At the back of a welding robot's base, a 5 mm steel panel with the cable sockets covers a window in a milled iron face, and this part keeps grinding dust and splashes out of the joint. Measured from the middle of the panel's lower edge, the panel is 280 mm wide and 164 high with 6 mm corners, the window is 240 wide and runs from 7 to 150 high, also with 6 mm corners, and six M5 screws pass at 131 to either side, 20, 82 and 144 high. The joint may be 2 mm thick when closed, it is opened now and then for service, and 600 are needed a year.

The screws stand only along the two sides, so the panel's upper and lower edges run 262 mm without one. A hard gasket would leak there; soft foam follows the panel as it bows. Closed-cell EPDM soaks up no water.

The foam is 3 mm thick and is squeezed by a third to the 2 mm allowed. Nothing solid limits the squeeze, so the screws are tightened evenly and lightly.

The shape uses all the land there is: the panel's outline outside, the window's inside. That leaves 20 mm at the sides, 14 above and only 7 below, where a narrower strip would be hard to place. Six 5.5 mm holes clear the screws, and one self-adhesive side holds the gasket in place during fitting. It is cut from sheet in one piece, without joints.

The model, in FreeCAD:

```python
"""Panel gasket, drawn flat and unsqueezed. y is the height; the origin lies 30 below the middle of the panel's lower edge."""

import FreeCAD as App
import Part
from FreeCAD import Vector

CLEARANCE = {3: 3.4, 4: 4.5, 5: 5.5, 6: 6.6, 8: 9, 10: 11, 12: 13.5, 16: 18}
GASKET_T = 2
FOAM_SWELL = 1.5
BASE_WINDOW = (-120, 37, 120, 180)
PANEL = (-140, 30, 140, 194)
PANEL_SCREWS = [(y, z) for y in (-131, 131) for z in (50, 112, 174)]


def panel(x0, y0, x1, y1, r, thickness):
    box = Part.makeBox(x1 - x0, y1 - y0, thickness, Vector(x0, y0, 0))
    uprights = [e for e in box.Edges if e.BoundBox.ZLength > thickness / 2]
    return box.makeFillet(r, uprights)


fitted = GASKET_T
thickness = fitted * FOAM_SWELL

outer = panel(*PANEL, 6, thickness)
opening = panel(*BASE_WINDOW, 6, thickness)
holes = [Part.makeCylinder(CLEARANCE[5] / 2, thickness, Vector(x, y, 0)) for x, y in PANEL_SCREWS]

result = outer.cut([opening] + holes)
Part.show(result)
```
